- Soft gripping face on the finger of a pneumatic gripper that holds machined metal blanks without marking them.
- Finger head: 13 mm wide, 26.5 mm long, with a hollow seat of radius 18.5 mm across its length, 3.1 mm deep in the middle.
- One M3 button-head screw through the centre of the seat; its head is 5.7 mm across and 1.65 mm high and must not touch the work.
- The gripping face stands 1.9 mm in front of the finger's head.
- Loads: 208 N square to the face; 28 N along the face, in any direction, from the weight and acceleration of the work.
- Coolant, oil and chips; worn pads are replaced by the customer.
- 800 a year, plus spares.

A replaceable wearing part, needed by the hundred and simple in shape, suits a small injection mould. TPU resists oil and abrasion, and a hard grade keeps the work's position.

The pad is 23 × 13 mm at the gripping face and 5 mm thick in the middle: 3.1 mm in the seat and 1.9 mm proud. Its back has the seat's 18.5 mm radius. The hollow therefore takes the 28 N when it acts along the finger; sideways, the grip's friction and the screw hold the pad. Gripping pressure is 208 / (23 × 13 − 31) = 0.8 MPa, which is gentle to both sides.

The counterbore, 6.2 mm across at its floor and 2.4 mm deep, puts the screw head 0.75 mm below the face and leaves 2.6 mm of pad under it. With a flat face, a round back and one stepped hole there is no undercut, so a plain two-part mould is enough. Without draft, though, the sides, the ends and the hole would rub along the mould over up to 5 mm as the pad comes out. They therefore have 1°: the sides and ends narrow from the gripping face towards the back, by 0.09 mm a side over the full 5 mm, and the hole widens towards the face.

The model, in CadQuery:

```python
"""Wide pad. Its gripping face is at z = 0 and its back points down; the face of the finger's head lies at z = -1.9."""

from math import radians, tan
import cadquery as cq

M3 = (3, 0.5)
CLEAR = {M3: 3.4}
FINGER2_W = 13
PAD_L = 23
PAD_T = 5
PAD_R = 18.5
PAD_SINK_D = 6.2
PAD_SINK = 2.4
DRAFT = 1  # degrees, so that the pad comes out of its mould


def drilled(d, depth, draft=0.0):
    """A hole, d wide at its floor; the draft widens it towards its mouth."""
    return (
        cq.Workplane("XZ")
        .polyline([(0, 0), (0, -depth), (d / 2, -depth), (d / 2 + depth * tan(radians(draft)), 0)])
        .close()
        .revolve(360, (0, 0, 0), (0, 1, 0))
    )


def drafted(size):
    """(across, z) corners of a section that has this size at the gripping face and narrows to below the back."""
    face, low = size / 2, PAD_T + 1
    back = face - low * tan(radians(DRAFT))
    return [(-face, 0), (-back, -low), (back, -low), (face, 0)]


width = FINGER2_W

lengthwise = cq.Workplane("XZ").polyline(drafted(PAD_L)).close().extrude(width, both=True)
crosswise = cq.Workplane("YZ").polyline(drafted(width)).close().extrude(PAD_L, both=True)

result = (
    cq.Workplane("XZ")
    .center(0, PAD_R - PAD_T)
    .circle(PAD_R)
    .extrude(width, both=True)
    .intersect(lengthwise)
    .intersect(crosswise)  # cuts the sides to width
    .cut(drilled(PAD_SINK_D, PAD_SINK, draft=DRAFT))
    .cut(drilled(CLEAR[M3], PAD_T + 0.1, draft=DRAFT))  # just past the back
)
```
